A carriage rides on a crossbeam with one rail on top and one that faces down in front of the beam, and this part ties the lower rail's two ball blocks to the carriage's front plate. Take as datum the beam's front face, the carriage's middle and the blocks' mounting face, which looks down: the blocks have M6 threads 8 mm deep at 87.5 and 122.5 mm either side, 10.5 and 45.5 mm forward, and the front plate's rear face stands 60 mm forward with M8 screws 105 mm either side, 10 mm below the blocks' face. The beam reaches 5 mm below that face and must not be touched, the overhung slide pushes the part toward the beam with about 1 kN, spatter and dust are about, and 40 are made a year.

The part joins a horizontal face to a vertical one, and a plain bar does both. I rout it from 6061-T6 tooling plate, 300 x 58 x 20 mm. Tooling plate is flat as bought, so the two blocks sit in one plane without further machining.

The 58 mm depth runs from the front plate to 2 mm short of the beam, and covers the blocks fully. The 20 mm thickness puts the M8 threads in the middle of the front edge, 18 mm deep. They lie midway between the M6 holes, with 8 mm of metal between thread and counterbore.

The M6 heads sit in 7 mm counterbores from below. That leaves 13 mm under the head, so a 20 mm screw enters the block by 7 of its 8 mm. The 1 kN push goes straight from edge to blocks.

The model, in FreeCAD:

```python
"""Carriage keeper. x = 0 is the carriage's middle; y = 0 lies 75 mm behind the beam's front face, and -y points forward; z = 0 is the underside, 20 mm below the blocks' mounting face."""

import FreeCAD as App
import Part
from FreeCAD import Vector

GUIDES = {25: {"holes": (35, 35)}}
LOW_RAIL_Y = -103
CARRIAGE_W = 300
CARRIAGE_T = 20
CARRIAGE_BACK = -135
CARRIAGE_BLOCK_X = 105
KEEPER_W = 58
PITCH = {3: 0.5, 4: 0.7, 5: 0.8, 6: 1, 8: 1.25, 10: 1.5, 12: 1.75, 20: 2.5}
CLEARANCE = {3: 3.4, 4: 4.5, 5: 5.5, 6: 6.6, 8: 9, 10: 11, 12: 13.5}
COUNTERBORE = {4: 8, 5: 10, 6: 11, 8: 15}


def grid(dx, dy, centre=(0, 0)):
    return [(centre[0] + i * dx / 2, centre[1] + j * dy / 2) for i in (-1, 1) for j in (-1, 1)]


def bottom(z, points):
    return [(Vector(x, y, z), Vector(0, 0, 1)) for x, y in points]


def front(y, points):
    return [(Vector(x, y, z), Vector(0, 1, 0)) for x, z in points]


def recesses(spots, d, depth):
    return [Part.makeCylinder(d / 2, depth, point, direction) for point, direction in spots]


def tapped(spots, m, depth):
    pitch = PITCH[m]
    drill = round(m - pitch + 0.01, 1)
    return recesses(spots, m, depth) + recesses(spots, drill, depth + 3 * pitch)


def counterbored(spots, m, depth, recess):
    return recesses(spots, CLEARANCE[m], depth) + recesses(spots, COUNTERBORE[m], recess)


CARRIAGE_XS = (-CARRIAGE_BLOCK_X, CARRIAGE_BLOCK_X)
BLOCK_RECESS = 7


def carriage_block_points(y):
    return [point for x in CARRIAGE_XS for point in grid(*GUIDES[25]["holes"], (x, y))]


EDGE_POINTS = [(x, CARRIAGE_T / 2) for x in CARRIAGE_XS]

t = CARRIAGE_T
keeper = Part.makeBox(CARRIAGE_W, KEEPER_W, t, Vector(-CARRIAGE_W / 2, CARRIAGE_BACK, 0))
keeper = keeper.cut(counterbored(bottom(0, carriage_block_points(LOW_RAIL_Y)), 6, t, BLOCK_RECESS))
keeper = keeper.cut(tapped(front(CARRIAGE_BACK, EDGE_POINTS), 8, 18))

result = keeper.removeSplitter()
Part.show(result)
```
